In a one-gram robot's folding leg, the lower and upper links meet at a small stiff tab. The tab is a stack: skin, hinge film, skin, then the same again for the other link, all bonded flat. This part is one of those four skins.

- Datum: the hinge line, x = 0. The link lies toward -x and the tab toward +x. Both are 10 mm wide.
- Along the line are five fields of 2 mm. In the outer two and the middle one, film crosses and the link's skin ends at x = -0.225. In the other two, the link's skin reaches x = 0.
- Facing skins stand 0.45 mm apart in every field.
- The bond between the two halves may see the motor's whole pull, 0.3 N.
- The tab swings with the leg, so it must be as light as can be.
- 160 a year, from stocked sheet, with no dies.

The tab has one task: to give the two halves enough area to bond. I let it reach 1 mm beyond the hinge line. After the hinge gap is cut away, 6.8 mm² is left, and 0.3 N over that is 0.04 MPa on average. But links that are pulled apart load the bond at the hinge line, 0.65 mm from its middle, and so peel it: with the bending, the edge toward the link sees about 0.3 MPa. Acrylic sheet adhesive bears several MPa, so a longer tab would add weight for nothing.

The edge toward the link is castellated to keep the gap constant. It starts at x = 0.225 in the three fields with film, and at 0.45 in the two where the link's teeth reach the line. Even there, 0.55 mm of skin remains. The outer edge is straight.

The material is 0.122 mm phenolic laminate, light and stiff, at about 1 mg a piece. A part this small would be hard to place singly, so the laser cuts it within its sheet, and it is freed only after the stack has been pressed.

The part in build123d (millimetres):

```python
"""Wide knee skin."""

from build123d import *

SKIN_T = 0.122
PLATE_L = 10
WIDE = PLATE_L  # the two side legs
TAB_L = 1.0
FIELDS = 5
FLEX_L = 0.45  # free film between the skins
SETBACK = FLEX_L / 2  # hinge line to either end of a web
TOOTH_PLAY = 0.1  # both sides of a tooth together


def hinge_gap(width):
    """The castellated gap in the skins along a hinge line on the y axis; the link lies toward +x."""
    pitch = width / FIELDS
    with BuildSketch(mode=Mode.PRIVATE) as gap:
        Rectangle(SETBACK, 2 * width, align=(Align.MAX, Align.CENTER))
        for x, count in ((0, FIELDS // 2 + 1), (-SETBACK, FIELDS // 2)):
            with Locations((x, 0)), GridLocations(0, 2 * pitch, 1, count):
                Rectangle(FLEX_L, pitch + TOOTH_PLAY)
    return gap.sketch


width = WIDE

hinge = Rot(0, 0, 180) * hinge_gap(width)
with BuildPart() as skin:
    with BuildSketch():
        Rectangle(TAB_L, width, align=(Align.MIN, Align.CENTER))
        add(hinge, mode=Mode.SUBTRACT)
    extrude(amount=SKIN_T)

result = skin.part
```
